Two fans in the top plate of a robot's frame blow room air downward. Between that plate and the neck of the outer shell is a gap, through which they would draw their own warm air again. Close it.

- The plate is flat and 268 mm across. Its centre is the datum.
- The neck's flat underside ends up 14 mm above the plate, and spans radii 100 to 142.
- The shell is a large plastic moulding, set down from above. It must settle evenly before its screws are tightened.
- Fan openings: 76.4 diameter, centred at (±76, 0); keep them clear.
- Screw heads on the plate: up to 9.5 across, at (±100, ±65) and (±112, ±36).
- The part stays on the plate when the shell is lifted off.
- Quantity: 100 a year. Indoor air, 5 to 35 °C.

The gap varies with each moulding, so the seal has to give. I cut a ring from soft adhesive foam sheet, 20 mm thick. The shell squeezes it to 14 mm, by 30%, which leaves spring in reserve where the neck stands a little high. A laser cuts the outline without a tool, and the adhesive back keeps the ring on the plate.

The outside is 268 mm, flush with the plate's edge and within the neck's flat. The fan openings reach out to 114 mm from the centre, so the bore is 232 mm across and stays 1.8 mm clear of them.

That puts eight screw heads under the ring. Each gets a round cut-out of 12 mm, so that the foam lies flat. At the narrowest, nearly 9 mm of foam remains outside a cut-out, and the ring is still closed all round.

CAD program (build123d, mm):

```python
"""Crown seal."""

from build123d import *

POST_AT = (100, 65)
CROWN_D = 268
CROWN_SEAL_BORE, CROWN_SEAL_T = 232, 20  # the shell's neck settles on this soft foam ring and squeezes it to 14; it keeps the fans from drawing their own air
FAN_X = 76
FAN_PITCH = 71.5


def grid(dx, dy, x=0, y=0):
    """The four corners of a hole pattern."""
    return [(x + i * dx / 2, y + j * dy / 2) for j in (-1, 1) for i in (-1, 1)]


POSTS = grid(2 * POST_AT[0], 2 * POST_AT[1])

with BuildPart() as seal:
    with BuildSketch():
        Circle(CROWN_D / 2)
        Circle(CROWN_SEAL_BORE / 2, mode=Mode.SUBTRACT)
        with Locations(*POSTS, *grid(2 * FAN_X + FAN_PITCH, FAN_PITCH)):  # room for the screws' heads
            Circle(6, mode=Mode.SUBTRACT)
    extrude(amount=CROWN_SEAL_T)

result = seal.part
```
